- Gives hold to the two M6 screws of a brush plate on a sheet-steel guard.
- The screws are 41 mm apart on a level line. They enter from outside and reach 6.4 mm past the guard's inner face.
- The guard's wall is 2 mm thick, with 6.6 mm holes.
- The screws are loosened and tightened again, from outside only, each time the brush is reset for wear. Nobody can reach inside with a spanner.
- Load: 20 N of brush force along the wall, plus the pull of a cable.
- Free space inside: 41 mm behind the wall, 18 mm above the screws' line and 33 mm below it.
- Grinding dust; 300 a year.

Loose nuts would turn with nobody to hold them, and a 2 mm wall has room for only two turns of M6 thread. One strip with both threads, welded inside the wall, solves this.

It is 6 mm thick: six turns at 1 mm pitch, and the screws reach right through it. S235 plate is laser cut to 80 × 30 mm and welds readily to the guard. At that size it also stiffens the thin wall round the screws. It rises 15 mm above their line, inside the 18 allowed.

The strip is cut without holes. After welding, a 6.6 mm drill, which fits the guard's own holes, spots their centres on the strip. The 5 mm core holes are drilled from these spots and tapped, so the threads line up with the guard's holes whatever the weld has moved.

The model, in build123d:

```python
"""Nut strip."""

from build123d import *

PX = (1, 0, 0)
PY = (0, 1, 0)
NY = (0, -1, 0)
SIDES = (-1, 1)  # left, right
CUT = Mode.SUBTRACT
NUT_STRIP_T = 6
NUT_STRIP_H = 30
INSULATOR_X = -2
INSULATOR_W = 80
INSULATOR_SCREW_XS = [INSULATOR_X + s * 20.5 for s in SIDES]


def facing(at, way):
    """A place whose z axis points along way; its x axis is the product's x, or y where way lies along x."""
    return Location(Plane(origin=at, z_dir=way, x_dir=PY if abs(way[0]) > 0.999 else PX))


def block(xs, ys, zs, mode=Mode.ADD):
    with Locations(tuple(sum(v) / 2 for v in (xs, ys, zs))):
        Box(*(abs(b - a) for a, b in (xs, ys, zs)), mode=mode)


def bosses(places, way, d, length, mode=Mode.ADD):
    with Locations(*[facing(at, way) for at in places]):
        Cylinder(d / 2, length, align=(Align.CENTER, Align.CENTER, Align.MIN), mode=mode)


def holes(places, way, d, depth):
    bosses(places, way, d, depth, CUT)


with BuildPart() as p:
    block((-INSULATOR_W / 2, INSULATOR_W / 2), (-NUT_STRIP_T, 0), (-NUT_STRIP_H / 2, NUT_STRIP_H / 2))
    holes([(x - INSULATOR_X, 0, 0) for x in INSULATOR_SCREW_XS], NY, 6, NUT_STRIP_T)

result = p.part
```
